The electrics of a driverless vehicle, about 0.7 kg with two motor drivers that give off heat, need one common carrier that is fitted out on the bench and then lowered into the control box. From the middle of the box, x lengthwise and y across, M4 feet 8 mm high stand at x −93 and 27, y ±40; the drivers take M4 screws at x −137 and −59, y ±32; relays, fuses and terminals take M4 at x 90, y ±16 and ±48; a circuit board stands on M3 posts at x −45 and 41, y ±57. Feet and posts have 6 mm studs, the box is 135 mm wide inside, its 16 mm corner bosses are centred at x ±150.5, y ±63, and cable gland nuts begin at x 100; 50 a year.

Once the carrier is in the box nobody can hold a nut under it, so every hole is tapped: twelve M4 and four M3. At 6 mm thick the sheet takes the full 6 mm studs and gives M4 more than eight threads.

5052-H32 aluminium spreads the drivers' heat over the whole plate, and at 240 × 132 mm it weighs only about 0.5 kg.

The outline follows the box. It runs from x −142 to 98, which ends it 2 mm before the gland nuts, and 132 mm leaves 1.5 mm at each side for lowering it in. Corners of 8 mm radius pass the bosses.

A flat outline at 50 a year suits the laser, with no tooling. The holes are then drilled and tapped in a jig.

The part in build123d (millimetres):

```python
"""Mounting plate."""

from build123d import *

GRID = 45
BOX_W = 145
BOX_AT = (78, -(GRID + BOX_W) / 2, 93)
CARRIER_X = (-15, 105)
CARRIER_SCREW_Y = 40
BOX_SCREWS = [(x - BOX_AT[0], s * CARRIER_SCREW_Y) for x in CARRIER_X for s in (-1, 1)]
PLATE_T = 6
PLATE_X = (-142, 98)
PLATE_W = 132
PLATE_R = 8
DRIVER_TAB = 39
DRIVERS = [(-98, -32), (-98, 32)]
DRIVER_SCREWS = [(x + s * DRIVER_TAB, y) for x, y in DRIVERS for s in (-1, 1)]
BOARD_L, BOARD_W, BOARD_X, BOARD_EDGE = 96, 124, -2, 5
BOARD_HOLES = [(sx * (BOARD_L / 2 - BOARD_EDGE), sy * (BOARD_W / 2 - BOARD_EDGE)) for sx in (-1, 1) for sy in (-1, 1)]
GEAR_X = 68
GEAR_TAB = 22
FUSE_Y = -48
RELAY_Y = (-16, 16)
BUS_Y = 48
GEAR_SCREWS = [(GEAR_X + GEAR_TAB, y) for y in (FUSE_Y, *RELAY_Y, BUS_Y)]
PLATE_THREADS = {4: BOX_SCREWS + DRIVER_SCREWS + GEAR_SCREWS, 3: [(BOARD_X + x, y) for x, y in BOARD_HOLES]}


def plate_outline():
    with BuildSketch() as outline:
        with Locations((PLATE_X[0], 0)):
            RectangleRounded(PLATE_X[1] - PLATE_X[0], PLATE_W, PLATE_R, align=(Align.MIN, Align.CENTER))
    return outline.sketch


with BuildPart() as plate:
    extrude(plate_outline(), amount=PLATE_T)
    for d, places in PLATE_THREADS.items():
        with Locations(*places):
            Hole(d / 2)

result = plate.part
```
